This arm holds a robot's left drive wheel, rocks on the chassis and reaches forward to a caster beam. Distances are outboard of the gearbox face, and ahead of and above the axle.

- Gearbox: 80 mm pilot, 3.5 mm high; four M8 on 100 mm.
- Two 6206 bearings, 8 mm apart, from 3.5 mm outboard; then a 35 × 52 × 7 seal.
- Wheel: 200 mm, from 17 to 67 mm outboard, hollow to radius 80 as far as 55.
- Pivot: 20 mm pin, 190 ahead, 6 up. Its head, 26 mm across and 2 mm thick, sits flush in the arm, under the washer of an M5 screw 18.5 behind the pin. The chassis lug with its bush spans 70 to 85 outboard, is 44 long and tops out 27 up. Swing 1.75° each way.
- Beam: flat seat 45 up; M8 screws 73 outboard, 300 and 339 ahead.
- A battery fills the space inboard of 62.5, from 146 ahead. The cover lies at 98 by the pivot, 86 at the tip.
- Loads: 2.7 kN at the pivot, 180 Nm bending at the beam seat.
- 3,000 yearly.

The arm has to start inboard of the wheel and end outboard of the battery. I let it cross in the only gap, with a thick knee from 104 to 144 mm ahead of the axle. Such a shape suits a casting, and the volume carries a steel die, so it is gravity die cast in A356 and then bored.

The bearing housing reaches into the hollow wheel, which puts the outer bearing 6.5 mm from the tyre's middle. Its 62.02 mm bore lets the outer rings slide in, up to a 48 mm shoulder.

Outboard, the arm is 18 mm thick, from 64 to 82 mm. At the pivot a cheek thickens it to 94, and a slot 15.7 mm wide, open below, drops over the lug. Its roof is 30 mm up.

The tip is 49 mm deep. At a 9 mm screw hole half its thickness remains, and 180 Nm gives 180,000/(9 × 49²/6) = 50 MPa.

CAD program (CadQuery, mm):

```python
"""Left rocker. The origin lies on the axle at the gearbox face; x runs to the rear, y up and z outboard.
Constants ending in _X, _Y and _Z are the robot's: outboard of its middle, behind the axle and above the floor."""

import math
import cadquery as cq

DRAFT = 1.5
STOCK = 2.5
CROSS_Y = 125
WHEEL_D = 200
CARRIER_X = 208
AXLE_Z = WHEEL_D / 2
CARRIER_T, CARRIER_R, CARRIER_BOSS = 14, 61, 53
PILOT_D, PILOT_H, FLANGE_PCD = 80, 3.5, 100
BEARING_OD = 62
BEARING_W = 16
SPACER_L = 8
BEARING_SEAT, BEARING_FLOAT, SEAL_SHOULDER = BEARING_OD + 0.02, 0.2, 48  # H7: the outer rings slide in
BEARING_END = PILOT_H + 2 * BEARING_W + SPACER_L
SEAL_OD = 52
SEAL_W = 7
PIVOT_Y = -190
PIVOT_Z = 106
PIVOT_D = 20
PIN_HEAD_D = 26
PIN_HEAD_T = 2
KEEPER_BEHIND = 18.5
BUSH_L = 15
BUSH_FLANGE = 3
LUG_X = 284
LUG_W = BUSH_L - BUSH_FLANGE
KNEE_Y, ARM_IN, ARM_OUT, TIP_SOLE, TIP_TOP, TIP_FROM, TIP_END, TIP_BOLT_YS = -CROSS_Y, 64, 82, 45, 94, -288, -351, (-300, -339)
CHEEK_L, CHEEK_H, CHEEK_UP, CHEEK_OUT, FORK_L, FORK_CORNER, FORK_ROOF, FORK_GAP, FORK_PLAY = 84, 52, 12, 94, 63, 7.2, 30, 0.5, 0.2
FORK_IN, FORK_OUT = LUG_X - LUG_W / 2 - FORK_GAP - CARRIER_X, LUG_X + LUG_W / 2 + BUSH_FLANGE + FORK_PLAY - CARRIER_X
PIN_NECK = CHEEK_OUT - PIN_HEAD_T
LEAD_IN = 0.5


def polar(r, angle):
    return r * math.cos(math.radians(angle)), r * math.sin(math.radians(angle))


def turned(points):
    """A turned shape from (radius, z) corners; a third number rounds that corner."""
    corners = [p[:2] for p in points]
    section = cq.Sketch().polygon([*corners, corners[0]])
    for r, z, radius in (p for p in points if len(p) == 3):
        section = section.vertices(cq.selectors.NearestToPointSelector((r, z, 0))).fillet(radius).reset()
    return cq.Workplane("XZ").placeSketch(section).revolve(360, (0, 0, 0), (0, 1, 0))


def rounds(d, z0, z1, at):
    """Cylinders from z0 to z1."""
    return cq.Workplane("XY", origin=(0, 0, z0)).pushPoints(at).circle(d / 2).extrude(z1 - z0)


KNEE = [(-STOCK, KNEE_Y - 17, KNEE_Y + 21, -21, 63), (ARM_IN, KNEE_Y - 18.8, KNEE_Y + 19.2, -19.2, 61.2), (ARM_OUT, KNEE_Y - 18.2, KNEE_Y + 18.6, -18.6, 60.6)]
PIN_AT, KEEPER_AT = [(PIVOT_Y + behind, PIVOT_Z - AXLE_Z) for behind in (0, KEEPER_BEHIND)]
FLANGE_BOLTS = [polar(FLANGE_PCD / 2, 45 + 90 * k) for k in range(4)]


def rocker_casting():
    """The raw casting: the axle's housing, which reaches into the wheel, the knee ahead of it, and the arm outboard of the battery, with a solid cheek where the fork is milled."""
    carrier = (
        cq.Workplane("XY", origin=(0, 0, -STOCK))
        .moveTo(*polar(CARRIER_R, -112))
        .threePointArc((CARRIER_R, 0), (0, CARRIER_R))
        .lineTo(KNEE_Y + 5, CARRIER_R)
        .lineTo(KNEE_Y + 5, -14)
        .lineTo(KNEE_Y + 21, -19)
        .close()
        .extrude(CARRIER_T + STOCK, taper=DRAFT)
    )
    sections = [
        cq.Wire.makePolygon([cq.Vector(x0, y0, z), cq.Vector(x1, y0, z), cq.Vector(x1, y1, z), cq.Vector(x0, y1, z)], close=True)
        for z, x0, x1, y0, y1 in KNEE
    ]
    knee = cq.Workplane(obj=cq.Solid.makeLoft(sections, True))
    outline = [
        (KNEE_Y, -19), (KNEE_Y, 59), (KNEE_Y - 25, 59), (PIVOT_Y + 10, TIP_TOP + STOCK), (TIP_END, TIP_TOP + STOCK), (TIP_END, TIP_SOLE - STOCK),
        (TIP_FROM, TIP_SOLE - STOCK), (PIVOT_Y - 45, -19), (KNEE_Y, -19),
    ]
    arm = (
        cq.Workplane("XY", origin=(0, 0, ARM_IN))
        .placeSketch(cq.Sketch().polygon(outline).vertices().fillet(3))
        .extrude(ARM_OUT - ARM_IN, taper=DRAFT)
    )
    cheek = (
        cq.Workplane("XY", origin=(PIVOT_Y, CHEEK_UP, ARM_OUT - 1))
        .placeSketch(cq.Sketch().rect(CHEEK_L, CHEEK_H).vertices().fillet(8))
        .extrude(CHEEK_OUT + STOCK - ARM_OUT + 1, taper=DRAFT)
    )
    housing = turned([(0, 5), (45, 5), (45, CARRIER_T), (38.5, CARRIER_T, 3), (37.4, CARRIER_BOSS + STOCK), (0, CARRIER_BOSS + STOCK)])
    core = turned([(0, -STOCK), (29.5, -STOCK), (28.3, BEARING_END - STOCK, 3), (22, BEARING_END - STOCK), (21.6, CARRIER_BOSS + STOCK), (0, CARRIER_BOSS + STOCK)])
    return carrier.union(knee).union(arm).union(cheek).union(housing).cut(core)


def make_left_rocker():
    fork = (
        cq.Workplane("XY")
        .box(FORK_L, CARRIER_R + FORK_ROOF, FORK_OUT - FORK_IN)
        .edges("|Y")
        .fillet(FORK_CORNER)
        .translate((PIVOT_Y, (FORK_ROOF - CARRIER_R) / 2, (FORK_IN + FORK_OUT) / 2))
    )
    gate = cq.Workplane("XY", origin=(KNEE_Y, CARRIER_R + 5, 0)).box(60, 10, 22, centered=(True, True, False))
    tip_cut = cq.Workplane("XY").box(120, 19.05, ARM_OUT - ARM_IN, centered=(True, True, False)).edges("|Z").fillet(9.5)
    bore = turned([
        (0, 0),
        (PILOT_D / 2 + LEAD_IN, 0),
        (PILOT_D / 2, LEAD_IN),
        (PILOT_D / 2, PILOT_H),
        (BEARING_SEAT / 2 + LEAD_IN, PILOT_H),
        (BEARING_SEAT / 2, PILOT_H + LEAD_IN),
        (BEARING_SEAT / 2, BEARING_END + BEARING_FLOAT),
        (SEAL_SHOULDER / 2, BEARING_END + BEARING_FLOAT),
        (SEAL_SHOULDER / 2, CARRIER_BOSS - SEAL_W),
        (SEAL_OD / 2, CARRIER_BOSS - SEAL_W),
        (SEAL_OD / 2, CARRIER_BOSS - LEAD_IN),
        (SEAL_OD / 2 + LEAD_IN, CARRIER_BOSS),
        (0, CARRIER_BOSS),
    ])
    pin = turned([
        (0, ARM_IN),
        (PIVOT_D / 2, ARM_IN),
        (PIVOT_D / 2, PIN_NECK - LEAD_IN),
        (PIVOT_D / 2 + LEAD_IN, PIN_NECK),
        ((PIN_HEAD_D + 0.5) / 2, PIN_NECK),
        ((PIN_HEAD_D + 0.5) / 2, CHEEK_OUT),
        (0, CHEEK_OUT),
    ]).translate((*PIN_AT, 0))
    tip_bolts = (
        cq.Workplane("XZ", origin=(0, TIP_TOP, 0))
        .pushPoints([(y, (ARM_IN + ARM_OUT) / 2) for y in TIP_BOLT_YS])
        .circle(9 / 2)
        .extrude(TIP_TOP - TIP_SOLE)
    )
    return (
        rocker_casting()
        .intersect(cq.Workplane("XY").box(800, 400, CHEEK_OUT, centered=(True, True, False)))
        .cut(rounds(PILOT_D, CARRIER_BOSS, ARM_OUT, [(0, 0)]))
        .cut(fork)
        .cut(gate)  # where the gate is milled off
        .cut(tip_cut.translate((TIP_FROM - 50, TIP_SOLE - 9.525, ARM_IN)))
        .cut(tip_cut.translate((TIP_FROM - 50, TIP_TOP + 9.525, ARM_IN)))
        .cut(bore)
        .cut(rounds(9, 0, CARRIER_T, FLANGE_BOLTS))
        .cut(rounds(14.3, CARRIER_T - 1, CARRIER_T + 3, FLANGE_BOLTS))
        .cut(pin)
        .cut(rounds(5, FORK_OUT, CHEEK_OUT, [KEEPER_AT]))
        .cut(tip_bolts)
    )


result = make_left_rocker()
```
